The moving jaw of a press that pushes sleeves onto plastic pipe. It slides on a guide tube toward a fixed jaw. Distances are from its pushing face and the tube's axis.

- Tube: 29.9 mm diameter, with a lock ring 87 mm behind the face at rest.
- Drive: an 8 mm cross pin, 42 mm behind the face, pushing with up to 21.3 kN. It is pulled out by hand and holds up to 40 mm between its head and catch.
- Fixed jaw: open seats 17 and 21 mm wide, on opposite sides, each centred 33.5 mm from the axis.
- At least 16 kN must reach a sleeve in either seat.
- Travel 41 mm; greased, on dusty sites.
- 2,000 a year.

The load sits 33.5 mm off the tube, so the fork tries to tilt and jam, and the hub's length decides how much force survives. With 60.5 mm, the end reactions are about 40 mm apart. At a friction of 0.1 the sleeve gets 21.3 / (1 + 0.2 x 33.5 / 40) = 18 kN. A 22 mm hub would give under 15. The hub still ends 26.5 mm short of the lock ring.

The pushing face is flat, with a 17 mm seat at one end and a 21 mm seat at the other, so one jaw serves both pipes. Behind it an 8 mm plate is stiffened by side ribs, which rise from the tips to 19 mm at the hub, where the bending is greatest.

The hub's sides are flat, 35 mm apart, within the pin's 40. The pin holes are countersunk to help the pin in by hand.

Ribs, hub and seats suit investment casting. The 42CrMo4 casting is bored, hardened, ground and nickel plated against rust.

CAD program (FreeCAD, mm):

```python
"""Inner fork."""

import math

import FreeCAD as App
import Part
from FreeCAD import Vector

INNER_PIN_AT = 78
INNER_FORK_AT = 120
TUBE_D = 30
PIN_D = 8
FORK_REACH, FORK_HALF, FORK_TIP_HALF, FORK_PLATE, FORK_TINE, FORK_RIB, FORK_CHAMFER, HUB_D = 40, 17.5, 15.5, 8, 8.5, 3.5, 0.6, 38
INNER_FORK = (60.5, FORK_HALF, 19, INNER_FORK_AT - INNER_PIN_AT)
PIPE_OFFSET, UPPER_SEAT, LOWER_SEAT = 33.5, 17, 21  # seats for 16 x 2.2 and 20 x 2.8 pipe


def turned(outline):
    """A solid of revolution about z, from (diameter, z) points."""
    points = [(0, outline[0][1])] + [(d / 2, z) for d, z in outline] + [(0, outline[-1][1])]
    wire = Part.makePolygon([Vector(0, r, z) for r, z in points + points[:1]])
    return Part.Face(wire).revolve(Vector(0, 0, 0), Vector(0, 0, 1), 360)


def both_sides(points):
    return points + [(x, -y) for x, y in points[::-1]]


def prism(points, z, height):
    wire = Part.makePolygon([Vector(x, y, z) for x, y in points + points[:1]])
    return Part.Face(wire).extrude(Vector(0, 0, height))


def fork_casting(hub, half, rib):
    """A double fork without its pin hole: the flat face on z = 0, the small seat toward +x."""
    side = [(-FORK_REACH, -half), (10, -half), (24, -FORK_TIP_HALF), (FORK_REACH, -FORK_TIP_HALF)]
    body = prism(both_sides(side), 0, rib)
    corners = [
        e for e in body.Edges
        if e.BoundBox.ZLength > 1 and abs(e.CenterOfMass.x) > FORK_REACH - 0.01
    ]
    body = body.makeFillet(1.5, corners)

    # the sweep of the ribs
    run, rise = 35 - 7, rib + 1 - FORK_TINE
    radius = (run**2 + rise**2) / (2 * rise)
    half_angle = math.atan2(rise, run)
    start = Vector(35, -HUB_D, FORK_TINE)
    middle = start + Vector(-radius * math.sin(half_angle), 0, radius * (1 - math.cos(half_angle)))
    end = Vector(7, -HUB_D, rib + 1)
    lines = Part.makePolygon([
        end,
        Vector(FORK_REACH + 1, -HUB_D, rib + 1),
        Vector(FORK_REACH + 1, -HUB_D, FORK_TINE),
        start,
    ])
    profile = Part.Wire(lines.Edges + [Part.Arc(start, middle, end).toShape()])
    sweep = Part.Face(profile).extrude(Vector(0, 2 * HUB_D, 0))
    body = body.cut(sweep).cut(sweep.mirror(Vector(0, 0, 0), Vector(1, 0, 0)))

    hollow = prism(both_sides([(1.05 * x, y + FORK_RIB) for x, y in side]), FORK_PLATE, rib)
    floor_edges = [e for e in hollow.Edges if e.BoundBox.ZMax < FORK_PLATE + 0.01]
    hollow = hollow.makeFillet(1, floor_edges)
    body = body.cut(hollow)

    boss = turned([(HUB_D + 3, 0), (HUB_D + 3, FORK_PLATE - 0.2), (HUB_D, FORK_PLATE + 1.5), (HUB_D, hub - 0.8), (HUB_D - 1.6, hub)])
    flats = Part.makeBox(4 * HUB_D, 2 * half, hub, Vector(-2 * HUB_D, -half, 0))
    body = body.fuse(boss.common(flats))

    mouth = TUBE_D + 2 * FORK_CHAMFER
    body = body.cut(Part.makeCylinder(TUBE_D / 2, hub))
    body = body.cut(Part.makeCone(TUBE_D / 2, mouth / 2, FORK_CHAMFER, Vector(0, 0, hub - FORK_CHAMFER)))

    for way, seat in ((1, UPPER_SEAT), (-1, LOWER_SEAT)):
        x, r = way * PIPE_OFFSET, seat / 2
        outer = way * (PIPE_OFFSET + 20)
        arc = Part.Arc(Vector(x, -r, 0), Vector(x - way * r, 0, 0), Vector(x, r, 0)).toShape()
        lines = Part.makePolygon([Vector(x, r, 0), Vector(outer, r, 0), Vector(outer, -r, 0), Vector(x, -r, 0)])
        slot = Part.Face(Part.Wire([arc] + lines.Edges)).extrude(Vector(0, 0, hub))
        body = body.cut(slot)
    return body


def make_fork(hub, half, rib, pin_at):
    part = fork_casting(hub, half, rib)
    part = part.cut(Part.makeCylinder(PIN_D / 2, 2 * half, Vector(0, -half, pin_at), Vector(0, 1, 0)))
    for way in (-1, 1):
        countersink = Part.makeCone(
            PIN_D / 2 + FORK_CHAMFER, PIN_D / 2, FORK_CHAMFER, Vector(0, way * half, pin_at), Vector(0, -way, 0)
        )
        part = part.cut(countersink)
    return part.removeSplitter()


result = make_fork(*INNER_FORK)
Part.show(result)
```
